Between a quadcopter's motor and its arm sits a housing that carries the one and shelters the motor's electronics. From the motor's axis, x outward, it stands on a plate with 3.4 mm holes at x = -32 and 48, 22.5 mm to each side; a pad 0.8 mm high on the plate spans x = -37.9 to 53.9 and 34.8 mm of width. A potted speed controller, 49 × 30 × 10 mm, lies on the pad from x = -27 to 22. Supply leads of up to 3.4 mm arrive from the inner end, and three 2.6 mm leads rise into the motor at x = 34. The motor has a 19.94 mm pilot and four M4 threads, 6.5 mm deep, on a 40 mm circle, at 45° to x. It pulls up with 95 N and twists with 3.4 N m, in rain and up to 40 °C. Yearly need: 240.

All of the rotor's thrust passes through this housing, and the controller inside has to shed heat. Milled 6061-T6 does both jobs and needs no mould for 240 a year.

The height follows from the stack: 0.8 mm of pad, 10 of controller, 4.2 of air and a 3 mm roof make 18 mm. The M4 screw heads hang 2.2 mm into that air and stay 2 mm clear of the controller. A 20 mm hole centres the motor. Its torque puts 3.4 / (4 × 0.02) = 43 N of shear on each M4 screw.

Side walls are 2 mm along the middle. Towards the ends the cavity narrows to 35 mm, which fits the pad and leaves solid metal for four M3 threads, 8 mm deep. The inner pair, nearer the motor, carries about 29 N a screw. A gate of 14 × 12 mm admits the supply leads, the roof opens for the motor's, and a slot of 24 × 5 mm in the outer end lets air through.

The model, in build123d:

```python
"""Controller box. x runs outward from the motor's axis; z runs up from the arm's axis, 19 below the plate's face on which the box stands."""

import math
from build123d import *

POD_FLANGE = (17, 19)
BOX_SPAN, BOX_W, BOX_TOP, BOX_R, BOX_WALL, BOX_LID, BOX_GATE = (-40, 56), 54, 37, 8, 2, 3, 12
BOX_SCREWS, BOX_THREAD = [(x, y) for x in (-32, 48) for y in (-22.5, 22.5)], 8
BOX_VENT = (24, 5, 29)  # slot in the outer end: length, width and height
MOTOR_PCD = 40
MOTOR_PILOT = 20
PITCH = {2: 0.4, 2.5: 0.45, 3: 0.5, 4: 0.7, 5: 0.8, 8: 1.25}
Z = Vector(0, 0, 1)
CUT = Mode.SUBTRACT


def polar(r, angle):
    return r * math.cos(math.radians(angle)), r * math.sin(math.radians(angle))


def circle_of(pcd, count=4, start=45):
    return [polar(pcd / 2, start + 360 * k / count) for k in range(count)]


def section_x(x):
    """Sketch plane across x, drawn in y and z."""
    return Plane.YZ.offset(x)


def boss(d, at, way, length, mode=Mode.ADD):
    add(Solid.make_cylinder(d / 2, length, Plane(origin=at, z_dir=way)), mode=mode)


def hole(d, at, way, depth, lead=0.0):
    """A round hole, with a lead-in chamfer at its mouth."""
    boss(d, at, way, depth, CUT)
    if lead:
        add(Solid.make_cone(d / 2 + lead, d / 2, lead, Plane(origin=at, z_dir=way)), mode=CUT)


def tapped(d, at, way, depth):
    """A blind thread, with its tap drill running on."""
    hole(d, at, way, depth)
    hole(d - PITCH[d], at, way, depth + 3 * PITCH[d])


def block(x, y, z, mode=Mode.ADD):
    """A box between two values on each axis."""
    add(Solid.make_box(abs(x[1] - x[0]), abs(y[1] - y[0]), abs(z[1] - z[0]), Plane((min(x), min(y), min(z)))), mode=mode)


def outline(points, plane=Plane.XY, r=0.0):
    """A polygon with rounded corners; a third number in a point is that corner's own radius."""
    with BuildSketch(plane) as sketch:
        Polygon(*[p[:2] for p in points], align=None)
        for p in points:
            if radius := p[2] if len(p) > 2 else r:
                fillet(sketch.vertices().sort_by_distance((*p[:2], 0))[0], radius)
    return sketch.sketch


def oblong(x, y, r, plane=Plane.XY):
    return outline([(x[0], y[0]), (x[1], y[0]), (x[1], y[1]), (x[0], y[1])], plane, r)


def box_room(play=0.0):
    return (BOX_SPAN[0] + BOX_WALL + play, BOX_SPAN[1] - BOX_WALL - play), (-17.5 + play, 17.5 - play)


low, roof = POD_FLANGE[1], BOX_TOP - BOX_LID
base = Plane.XY.offset(low)
with BuildPart() as part:
    extrude(oblong(BOX_SPAN, (-BOX_W / 2, BOX_W / 2), BOX_R, base), BOX_TOP - low)
    extrude(oblong(*box_room(), 4, base), roof - low, mode=CUT)
    extrude(oblong((-27, 43), (BOX_WALL - BOX_W / 2, BOX_W / 2 - BOX_WALL), 4, base), roof - low, mode=CUT)
    block((BOX_SPAN[0], 0), (-7, 7), (low, low + BOX_GATE), CUT)  # way in for the supply leads
    extrude(oblong((29, 51), (-14, 14), 4, base), BOX_TOP, mode=CUT)  # way out for the motor's leads
    with BuildSketch(section_x(BOX_SPAN[1])):
        with Locations((0, BOX_VENT[2])):
            SlotOverall(*BOX_VENT[:2])
    extrude(amount=-BOX_WALL, mode=CUT)
    hole(MOTOR_PILOT, (0, 0, BOX_TOP), -Z, BOX_LID, 0.3)
    with Locations(*circle_of(MOTOR_PCD)):
        Hole(2.25)
    for x, y in BOX_SCREWS:
        tapped(3, (x, y, low), Z, BOX_THREAD)

result = part.part
```
